Under each side of a microplate stacker's head, two air cylinders must be held up and covered. Origin: plate centre, head's underside; x outward, y rearward.
- The cylinders are 30 mm high together. M4 screws 45 mm long, at x 90, y ±10, run up through this piece and both cylinders into threads 8.5 mm deep.
- The lower cylinder pushes a shelf inward over this piece. The shelf's tip carries 20 N of plates at x 62.
- Plates rise through a funnel whose mouth lies at x 65.7, y ±44.6. Behind it the head is open as far as x 46, for the robot's rear arm.
- The head's front is at y -59, from x 54 to 87; its side then curves out to x 107.5.
- The cabinet begins at y 63.
- Robot arms swing past 10.5 mm below the head, one in front of y -44 and one behind y 44. A plate carried between them stays 28 mm below the head.
- Needed for left and right sides: 720 a year.

This is a flat piece, so it is laser-cut from 8 mm 5052-H32 sheet and anodised. Its two 4.5 mm screw holes are drilled.

The inner edge runs along the funnel's mouth at x 65.7. It leaves the plates' way free and supports the shelf to within 3.7 mm of its load.

With 8 mm of plate and 30 mm of cylinders, a 45 mm screw has 7 mm left for the head's thread, which is 8.5 mm deep. The plate also stays 2.5 mm above the swinging arms. The screws' heads hang 4 mm lower, 12 mm below the stacker's head, but at y ±10 they lie between the two arms and well above a carried plate.

Outside, the outline follows the head 2 mm within its edge. At the back it stops 0.5 mm short of the cabinet. Both faces are alike and the holes go straight through, so the same piece turned over fits the other side of the head.

CAD program (CadQuery, mm):

```python
"""Underplate. z = 0 is the middle of its thickness, 4 mm below the head's underside."""

import math
import cadquery as cq

PLATE_Y = -63
NEST_X, NEST_Y = 64.2, 43.1  # half of the ANSI/SLAS nest, 128.4 x 86.2
HEAD_X = 107.5
HEAD_FRONT = -59
MOUTH_X = 54
UNDER_T = 8
RACK_PLAY = 0.3
THROAT_X = NEST_X + RACK_PLAY
THROAT_Y = NEST_Y + RACK_PLAY
LEAD_IN = 1.2
BAY_X = 81
CYLINDER_L = 18
CYLINDER_SCREW_Y = 10
CYLINDER_X = BAY_X + CYLINDER_L / 2
FLANGE_X = 47
CLEAR = {2.5: 2.9, 3: 3.4, 4: 4.5, 5: 5.5, 6: 6.6}

CYLINDER_SEATS = [(CYLINDER_X, s * CYLINDER_SCREW_Y) for s in (1, -1)]

INSET = 2
SIDE_R = 300
side, front = HEAD_X - INSET, HEAD_FRONT + INSET
start, end = (side - 20.5, front), (side, 50)

# middle of the bowed side, which bulges outwards
dx, dy = end[0] - start[0], end[1] - start[1]
chord = math.hypot(dx, dy)
sagitta = SIDE_R - math.sqrt(SIDE_R**2 - (chord / 2) ** 2)
middle = (
    (start[0] + end[0]) / 2 + sagitta * dy / chord,
    (start[1] + end[1]) / 2 - sagitta * dx / chord,
)

x, y = THROAT_X + LEAD_IN, THROAT_Y + LEAD_IN
plate = (
    cq.Workplane("XY")
    .workplane(offset=-UNDER_T / 2)
    .moveTo(MOUTH_X + 2, front)
    .lineTo(*start)
    .threePointArc(middle, end)
    .lineTo(side, -PLATE_Y - 0.5)
    .lineTo(FLANGE_X, -PLATE_Y - 0.5)
    .lineTo(FLANGE_X, y)
    .lineTo(x, y)
    .lineTo(x, -y)
    .lineTo(MOUTH_X + 2, -y)
    .close()
    .extrude(UNDER_T)
    .edges("|Z")
    .edges(cq.selectors.NearestToPointSelector((start[0], start[1], 0)))
    .fillet(9)
)

screw_holes = (
    cq.Workplane("XY")
    .pushPoints(CYLINDER_SEATS)
    .circle(CLEAR[4] / 2)
    .extrude(UNDER_T, both=True)
)

result = plate.cut(screw_holes)
```
